Inside a milling spindle, a long bar pulls the tool's taper tight. Please design that bar; the head on which the spanner acts is a separate part.

All heights are from the spindle's upper end, positive up. The spindle has a 17 mm bore. The tool's shank begins at −300.6 mm and has an M16 thread 32 mm deep. At least 20 mm of it should be used, without the bar reaching the bottom.

The head stands on the spindle's end, with an M16 thread 23 mm deep from its seat and a hole for a 6 mm cross pin at +10 mm. Bar and head must turn as one in both directions, so that the tool can be released.

Tightening with about 40 N m gives a pull of roughly 12 kN. The bar turns with the spindle at 700 rpm. We make 40 a year.

A 16 mm bar fits the 17 mm bore and already has the size of both threads, so nothing needs turning down. Bright 42CrMo4 bar is cut to 346 mm, faced and threaded at both ends. The pin's hole is drilled and reamed through head and bar together, once the bar is screwed 20 mm into the head. Made apart, the two holes would not line up, as their place depends on where the threads start.

The lower end reaches −326 mm. It holds the tool by 25.4 mm of thread and stays 6.6 mm off the bottom, so the pull always goes into the taper. This thread is 40 mm long and continues above the shank's end.

The upper end stands 20 mm into the head. Thread carries the pull there; the pin only carries the spanner's torque, in both directions. It never has to carry 12 kN.

The pull stresses the thread with 12,000 N / 157 mm² = 76 MPa. At the pin's hole, about 64 mm² remain inside the thread. Even the whole pull would give only 190 MPa, and part of it has already passed into the head below. 1 mm chamfers start the threads.

CAD program (FreeCAD, mm):

```python
"""Drawbar. z points up, and the spindle's upper end lies at z = 284."""

import FreeCAD as App
import Part
from FreeCAD import Vector

SPINDLE_TOP = 284
DRAWBAR_D = 16
DRAWBAR_TIP = -42
DRAWBAR_IN = 20
CROSS_PIN = 6
CROSS_AT = 10
RIGHT = Vector(1, 0, 0)

# M16 at both ends: the thread in its head carries the pull, and the cross pin only the spanner's torque
bar = Part.makeCylinder(DRAWBAR_D / 2, SPINDLE_TOP + DRAWBAR_IN - DRAWBAR_TIP, Vector(0, 0, DRAWBAR_TIP))
bar = bar.makeChamfer(1, [e for e in bar.Edges if isinstance(e.Curve, Part.Circle)])
bar = bar.cut(Part.makeCylinder(CROSS_PIN / 2, 2 * DRAWBAR_D, Vector(-DRAWBAR_D, 0, SPINDLE_TOP + CROSS_AT), RIGHT))

result = bar
Part.show(result)
```
